Chips must be kept out of the headstock on a router's rotary axis, and hands away from its turning shaft. Your cover goes over the top and down both sides; a separate flat hatch closes the lower part of the operator's side.

From the chuck's axis:
- Two upright walls, 192 mm wide with 3 mm corner radii, rise to +122 mm. Over their outer faces they measure 291 mm along the axis.
- Both edges of each wall have M5 threads at +70, −90 and −250 mm. The two walls' threads are 276 mm apart.
- The hatch reaches up to +20 mm and uses the two lower rows on its side.
- The base plate's top is at −292 mm, with weld beads on it.

The cover must lift off upward. 60 a year.

Two bends make this from one sheet: a top with one long side and one short side. I use 2 mm DC01, laser-cut with all its holes, bent and powder-coated.

The inside is 192 mm wide, so it sits on the walls' edges and needs no frame of its own. The bends' inside radius is 2 mm, less than the walls' 3 mm corners, so the sheet seats flat on top. It is 291 mm long and ends flush with the walls.

The short side stops at +21 mm, 1 mm above the hatch, so either piece comes off alone. The long side ends at −280 mm, 12 mm clear of the base and its welds. By itself, that would leave a slot 12 mm high and 261 mm long between the walls, where chips get in. I close it with a self-adhesive strip of closed-cell foam, 15 mm square and 261 mm long, stuck on the base under this edge, which presses it down by 3 mm. With no flange turned inward, the cover lifts straight up once its eight screws are out: two in the short side and six in the long one.

The part in CadQuery (millimetres):

```python
"""Headstock cover. y is up from the chuck's axis; z runs along that axis, from the middle of the cover's length."""

import cadquery as cq


def spaced(pitch, count, middle=0):
    return [middle + pitch * (k - (count - 1) / 2) for k in range(count)]


def grid(xs, ys):
    return [(x, y) for x in xs for y in ys]


CLEAR = {5: 5.5, 6: 6.6, 8: 9, 10: 11, 16: 17.5}  # ISO 273, medium
PANEL_T = 2
AXIS_Z = 760
ROTARY_TOP = 450
BASE_T = 18
WALL_T = 15
HEAD_L = 285
HEAD_WALL_W = 192
HEAD_UP = 122
HEAD_DOWN = AXIS_Z - ROTARY_TOP - BASE_T
HEAD_COVER_YS, HATCH_TOP = (70, -90, -250), 20
CARTRIDGE_D = 156
SPOT_FACE = (CARTRIDGE_D + 2, 3)  # a cartridge's seat, milled into the wall after welding; a stock's length runs from seat to seat


def over_walls(length):
    return length + 2 * SPOT_FACE[1]


COVER_LIFT = 12  # from the base up to the long side's edge, to clear the welds; a foam strip 15 square on the base closes the slot

half, low = HEAD_WALL_W / 2, COVER_LIFT - HEAD_DOWN

# The bent sheet; the inside radius is its thickness
cover = (
    cq.Workplane("XY")
    .moveTo(-half, HATCH_TOP + 1)
    .lineTo(-half, HEAD_UP - PANEL_T)
    .tangentArcPoint((-half + PANEL_T, HEAD_UP), relative=False)
    .lineTo(half - PANEL_T, HEAD_UP)
    .tangentArcPoint((half, HEAD_UP - PANEL_T), relative=False)
    .lineTo(half, low)
    .lineTo(half + PANEL_T, low)
    .lineTo(half + PANEL_T, HEAD_UP - PANEL_T)
    .tangentArcPoint((half - PANEL_T, HEAD_UP + PANEL_T), relative=False)
    .lineTo(-half + PANEL_T, HEAD_UP + PANEL_T)
    .tangentArcPoint((-half - PANEL_T, HEAD_UP - PANEL_T), relative=False)
    .lineTo(-half - PANEL_T, HATCH_TOP + 1)
    .close()
    .extrude(over_walls(HEAD_L) / 2, both=True)
)

# Screw holes through both sides
holes = (
    cq.Workplane("YZ")
    .pushPoints(grid(HEAD_COVER_YS, spaced(over_walls(HEAD_L) - WALL_T, 2)))
    .circle(CLEAR[5] / 2)
    .extrude(half + 2 * PANEL_T, both=True)
)

result = cover.cut(holes)
```
